- Purpose: the point where a crew clamps an earthing lead to a grounding adapter, and by which they screw the whole adapter in and out.
- Datum: the flat end of the adapter's copper rod, 27.2 mm across, on which this part seats.
- Below it: a hole tapped 3/4-16 UNF, with full thread to 33 mm deep. This part is tinned and screwed home into molten Sn96Ag4 solder, which fills thread and seat, locks them in both directions and carries the current.
- Above it: an ASTM F855 clamp for a 25.4 mm ball, with an 18 mm slot; it should be able to tilt.
- A cap passes over everything above the datum: 27.87 mm bore, 60 mm of clear depth.
- Tools: inch spanners, up to 81 N m in either direction.
- Fault: 25 kA for 0.17 s, with a rise of 100 K at most, and 1,000 N sideways at the ball's centre.
- Damp vaults; 2,000 a year.

The spanner decides the metal. The largest inch hexagon that passes a 27.87 mm bore is 15/16, at 27.5 mm over its corners. At 81 N m an open spanner loads those corners to about 340 MPa, too much for copper, so I take phosphor bronze bar with an assumed yield of 390.

The neck is 15.9 mm: it clears the clamp's slot by 1 mm a side, and its 199 mm² rise about 73 K in the fault. A 14 mm neck would rise about 120 K. It runs parallel for 17 mm so that the clamp can tilt, and blends into the hexagon at R5. The top of the ball stands at 54 mm, inside the cap.

The shank is 33 mm long. A 16.9 mm relief under the hexagon lets it seat flat; the side pull bends it there to about 94 MPa.

Shank and ball are turned. The flats are milled from the shank's end before the ball is cut, because the ball is wider than they are.

The part in FreeCAD (millimetres):

```python
"""Ball stud."""

import math

import FreeCAD as App
import Part
from FreeCAD import Vector

INCH = 25.4
SHANK_D = 3 / 4 * INCH
BALL_D, NECK_D, BALL_TOP = 25.4, 15.9, 54
THROAT_R, NECK_R = 2, 5
HEX_AF = 15 / 16 * INCH  # for an open spanner or crowfoot; the cap's thread passes over its corners
HEX_H = 8.5
HEX_SLOPE = 25
SHANK_L, SHANK_CHAMFER = 33, 1.2
RELIEF_D, RELIEF_L = 16.9, 3.15
HEX_CORNERS = HEX_AF / math.cos(math.radians(30))


def fillet_arc(start, end, centre, r):
    """Short arc from start to end round centre."""
    middle = centre + (start + end - centre * 2).normalize() * r
    return Part.Arc(start, middle, end).toShape()


def stud_outline():
    """Half section of the ball stud above its seat."""
    angle = math.radians(HEX_SLOPE)
    slope, centre = math.tan(angle), Vector(0, 0, BALL_TOP - BALL_D / 2)
    corner = HEX_AF  # well outside the hexagon, which trims it

    # fillet between the hexagon's sloped top and the neck
    x = NECK_D / 2 + NECK_R
    foot = Vector(x, 0, HEX_H + (HEX_AF / 2 - x) * slope + NECK_R / math.cos(angle))
    foot_start = foot - Vector(math.sin(angle), 0, math.cos(angle)) * NECK_R
    foot_end = foot - Vector(NECK_R, 0, 0)

    # fillet between the neck and the ball
    x, reach = NECK_D / 2 + THROAT_R, BALL_D / 2 + THROAT_R
    throat = Vector(x, 0, centre.z - math.sqrt(reach**2 - x**2))
    throat_start = throat - Vector(THROAT_R, 0, 0)
    throat_end = centre + (throat - centre) * (BALL_D / 2 / reach)

    top = Vector(0, 0, BALL_TOP)
    base = Part.makePolygon([
        Vector(0, 0, 0),
        Vector(corner, 0, 0),
        Vector(corner, 0, HEX_H - (corner - HEX_AF / 2) * slope),
        foot_start,
    ])
    return Part.Face(Part.Wire(base.Edges + [
        fillet_arc(foot_start, foot_end, foot, NECK_R),
        Part.LineSegment(foot_end, throat_start).toShape(),
        fillet_arc(throat_start, throat_end, throat, THROAT_R),
        Part.Arc(throat_end, centre + Vector(BALL_D / 2, 0, 0), top).toShape(),
        Part.LineSegment(top, Vector(0, 0, 0)).toShape(),
    ]))


stud = stud_outline().revolve(Vector(0, 0, 0), Vector(0, 0, 1), 360)

hexagon = Part.Face(Part.makePolygon([
    Vector(HEX_CORNERS / 2 * math.cos(math.radians(60 * (i % 6))),
           HEX_CORNERS / 2 * math.sin(math.radians(60 * (i % 6))), 0)
    for i in range(7)
]))
around = Part.makeCylinder(HEX_CORNERS, HEX_H + NECK_R)
stud = stud.cut(around.cut(hexagon.extrude(Vector(0, 0, HEX_H + NECK_R))))

shank = Part.Face(Part.makePolygon([
    Vector(0, 0, 0),
    Vector(0, 0, -SHANK_L),
    Vector(SHANK_D / 2 - SHANK_CHAMFER, 0, -SHANK_L),
    Vector(SHANK_D / 2, 0, SHANK_CHAMFER - SHANK_L),
    Vector(SHANK_D / 2, 0, -RELIEF_L),
    Vector(RELIEF_D / 2, 0, -RELIEF_L),
    Vector(RELIEF_D / 2, 0, 0),
    Vector(0, 0, 0),
])).revolve(Vector(0, 0, 0), Vector(0, 0, 1), 360)

result = stud.fuse(shank).removeSplitter()
Part.show(result)
```
